A long sheet-metal cover over a tray slide needs holding at its rear skirt near the motor end, where nothing else holds the skirt. Heights count from the underside of the slide's base and lengths from the motor's mounting face: the base's rear edge is 10 mm thick with two M4 threads at 39 and 53 mm, 5 mm up; the skirt's inner face stands 10 mm behind that edge and has two 3.4 mm holes at 46 mm, 40 and 60 mm up; the cover's roof begins at 74.5 mm. The slide's saddle comes as near as 71 mm and sticks out 0.5 mm past the base's edge, a hand may push the skirt with an assumed 100 N, and the yearly need is 40.

The skirt hangs 10 mm behind the base, so a bar exactly 10 mm thick fills the gap: one face bolts to the base and the other carries the sheet, without spacers. It is milled from 6061-T6 and anodised.

The bar is 30 mm wide and stands from 31 to 61 mm. That leaves 10 mm to the saddle, which would otherwise strike it, as the saddle overhangs the base's edge. At 70 mm high it ends 4.5 mm below the cover's roof.

A push of 100 N at the upper hole, 50 mm above the base's top edge, bends the bar with 100 x 50 / (30 x 10² / 6) = 10 MPa, which is little for this alloy.

Two M4 screws in counterbores 5 mm deep hold it to the base, side by side so that it cannot turn. The cover's screws go into two M3 threads through the full 10 mm.

The part in CadQuery (millimetres):

```python
"""Cover stay.

x = 0 is the bar's middle, 46 mm from the motor's mounting face; y = 0 is the base's rear edge, with the skirt toward -Y; z = 0 is the base's underside.
"""

import cadquery as cq

CLEAR = {3: 3.4, 4: 4.5, 5: 5.5, 6: 6.6, 8: 9, 10: 11}
COUNTERBORE = {3: 6, 4: 8, 5: 10, 6: 11, 8: 15, 10: 17}
BASE_T = 10
STAY_W = 30
STAY_T = 10
STAY_TALL = 70
STAY_SCREWS = (-7, 7)
STAY_TAPS = (40, 60)

front = cq.Workplane("XZ", origin=(0, -STAY_T, 0))

stay = (
    cq.Workplane("XY", origin=(0, -STAY_T, 0))
    .box(STAY_W, STAY_T, STAY_TALL, centered=(True, False, False))
    .copyWorkplane(front)
    # Clearance holes, counterbored for cap screws
    .pushPoints([(x, BASE_T / 2) for x in STAY_SCREWS])
    .cboreHole(CLEAR[4], COUNTERBORE[4], STAY_T / 2)
    .copyWorkplane(front)
    .pushPoints([(0, z) for z in STAY_TAPS])
    .hole(3)
)

result = stay
```
